We need the fixed root of a drone's arm, which also houses and cools that arm's speed controller. 6,000 a year.

Datum: hub axis (r) and arm axis (z = 0).
- Hub plates bear at z = ±18 out to r 88, with M4 screws at r 71 and 83 and 4 mm pins at r 65 and 77, above and below.
- The hub cover takes an M3 screw from above at r 99.5. A rubber seal surrounds the stub from r 89.5 to 96.
- A hinge clamp, 38 mm bore with flats 36 mm apart, grips r 155 to 200. Its two 7.9 mm pegs, 4 mm high, enter from below at r 165 and 185.
- Controller: 72 x 22 x 17 mm, 8 W, M3 threads in its hot face at r 110 and 148, 6.8 mm each side of centre. It slides in from r 200, and its plugs must stay within 25 mm of that end.

Load: 88 N upward at r 645. Air: 40 °C, possibly still, wet.

Cooling, strength and a long cavity all follow one section, so I extrude it in 6063-T6, saw it to 139 mm, then mill, drill and tap it, and last have it anodised black.

The outline is the clamp's: 38 mm round with flats 36 mm apart. The controller is drawn up against a 1.5 mm roof across the bore. On the roof stand an 8 mm spine and, each side of it, fins 1 mm thick between flutes 2.3 mm wide and up to 11 mm deep. Between seal and clamp this gives about 13,000 mm², so in moving air 8 W at 10 W/m²K means a 62 K rise. Still air hardly stirs in flutes this narrow. Then only the outline counts, 119 mm x 59 mm = 7,000 mm², and if the clamp carries no heat away the bare stub rises by 114 K, to 154 °C: too hot for the controller. That is why the stub is anodised black; a layer of 10 µm leaves the threads and pin holes their fits. Radiation then lifts the 10 to about 17 W/m²K and the rise falls to 67 K, which makes 107 °C; the controller must be rated for that at its hot face. Cross cuts break up the outer fins.

The spine takes the upper screws in blind threads, M4 8 mm deep and M3 6 mm deep, so the bore stays closed there. A 13 mm wide land below takes the lower screws and the clamp's pegs.

At the innermost cross cut the moment is 88 N x 532 mm = 47 N·m. With an estimated section modulus of 2,500 mm³ that is 19 MPa.

The part in CadQuery (millimetres):

```python
"""Stub. The origin lies on the arm's axis at the stub's outer end, r 200; x points outward, so x = r - 200."""

import math
import cadquery as cq

M3_CLEAR = 3.4
DOME_SCREW_R = 99.5
HUB_SCREWS_R, HUB_PINS_R, HUB_PIN_D = (71, 83), (65, 77), 4  # two pins in each plate aim the arm and take its moment in shear
STUB_START, STUB_END, STUB_D, STUB_FLAT = 61, 200, 38, 18
STUB_BORE, STUB_BORE_DROP, LAND_W, LAND_Z = 35, 2.2, 13, 12.5
ROOF_Z, ROOF_T, ROOF_ROUND = 5.5, 1.5, 4  # the speed controller lies under the bore's roof, and the fins stand on it
SPINE_W, FLUTES, FLUTE_W, FIN_T, FIN_ROUND = 8, 4, 2.3, 1, 0.4  # the flutes lie on each side of the spine, which takes the hub's screws
FLUTES_Y = [(SPINE_W + FLUTE_W) / 2 + n * (FLUTE_W + FIN_T) for n in range(FLUTES)]
NICK_X, NICK_W, NICK_Z = range(114, 145, 6), 2, 10.5
SPINE_THREADS = {3: (6, 2.5, 7.5), 4: (8, 3.3, 10)}  # depth of the thread, tap drill, its depth
PEG_X = (-35, -15)
PEG_D = 8
ESC_SCREWS = [(r, side * sum(FLUTES_Y[:2]) / 2) for r in (110, 148) for side in (-1, 1)]
ESC_SEAT_D = 6
ESC_SEAT_Z = ROOF_Z + ROOF_T - 0.1
SIDES = (1, -1)
STUB_L = STUB_END - STUB_START


def stub_bore():
    land = (
        cq.Workplane("YZ")
        .center(0, -LAND_Z - 5)
        .rect(LAND_W, 10)
        .extrude(-STUB_L)
        .edges("|X")
        .fillet(1)
    )
    dropped = cq.Workplane("YZ").center(0, -STUB_BORE_DROP).circle(STUB_BORE / 2).extrude(-STUB_L)
    under_roof = cq.Workplane("YZ").center(0, ROOF_Z - STUB_D / 2).rect(2 * STUB_D, STUB_D).extrude(-STUB_L)
    return (
        cq.Workplane("YZ")
        .circle(STUB_BORE / 2)
        .extrude(-STUB_L)
        .intersect(dropped)
        .intersect(under_roof)
        .edges("|X and >Z")
        .fillet(ROOF_ROUND)
        .cut(land)
    )


def stub_skin():
    r = STUB_D / 2
    flat = math.sqrt(r**2 - STUB_FLAT**2)
    return (
        cq.Workplane("YZ")
        .moveTo(-flat, -STUB_FLAT)
        .lineTo(flat, -STUB_FLAT)
        .threePointArc((r, 0), (flat, STUB_FLAT))
        .lineTo(-flat, STUB_FLAT)
        .threePointArc((-r, 0), (-flat, -STUB_FLAT))
        .close()
        .extrude(-STUB_L)
    )


def is_fin_tip(edge):
    at = edge.Center()
    return at.z > ROOF_Z and math.isclose(math.hypot(at.y, at.z), STUB_D / 2, abs_tol=1e-4)


def fluted_skin():
    flutes = (
        cq.Workplane("YZ")
        .pushPoints([(side * y, STUB_FLAT) for y in FLUTES_Y for side in SIDES])
        .slot2D(2 * (STUB_FLAT - ROOF_Z - ROOF_T), FLUTE_W, 90)
        .extrude(-STUB_L)
    )
    return stub_skin().cut(flutes).edges("|X").filter(is_fin_tip).fillet(FIN_ROUND)


# Anodised black, 10 µm, after machining: in still air the stub needs radiation to cool the speed controller
stub = fluted_skin().cut(stub_bore())

nicks = (
    cq.Workplane("XY", origin=(0, 0, NICK_Z))
    .pushPoints([(x - STUB_END, side * (FLUTES_Y[1] + 5)) for x in NICK_X for side in SIDES])
    .slot2D(10 + NICK_W, NICK_W, 90)
    .extrude(STUB_FLAT)
)
stub = stub.cut(nicks)

stub = stub.copyWorkplane(cq.Workplane("XY", origin=(0, 0, STUB_FLAT)))
for d, r in ((3, DOME_SCREW_R), *[(4, r) for r in HUB_SCREWS_R]):
    deep, core, drilled = SPINE_THREADS[d]
    at = [(r - STUB_END, 0)]
    stub = stub.pushPoints(at).hole(core, drilled).pushPoints(at).hole(d, deep)
stub = stub.pushPoints([(r - STUB_END, 0) for r in HUB_PINS_R]).hole(HUB_PIN_D)

esc_screws = [(r - STUB_END, y) for r, y in ESC_SCREWS]
stub = (
    stub.copyWorkplane(cq.Workplane("XY"))
    .pushPoints([(r - STUB_END, 0) for r in HUB_SCREWS_R])
    .hole(4)
    .pushPoints([(x, 0) for x in PEG_X])
    .hole(PEG_D)
    .pushPoints(esc_screws)
    .circle(M3_CLEAR / 2)
    .cutBlind(STUB_FLAT)
    .copyWorkplane(cq.Workplane("XY", origin=(0, 0, ESC_SEAT_Z)))
    .pushPoints(esc_screws)
    .circle(ESC_SEAT_D / 2)
    .cutBlind(STUB_FLAT)
)

result = stub
```
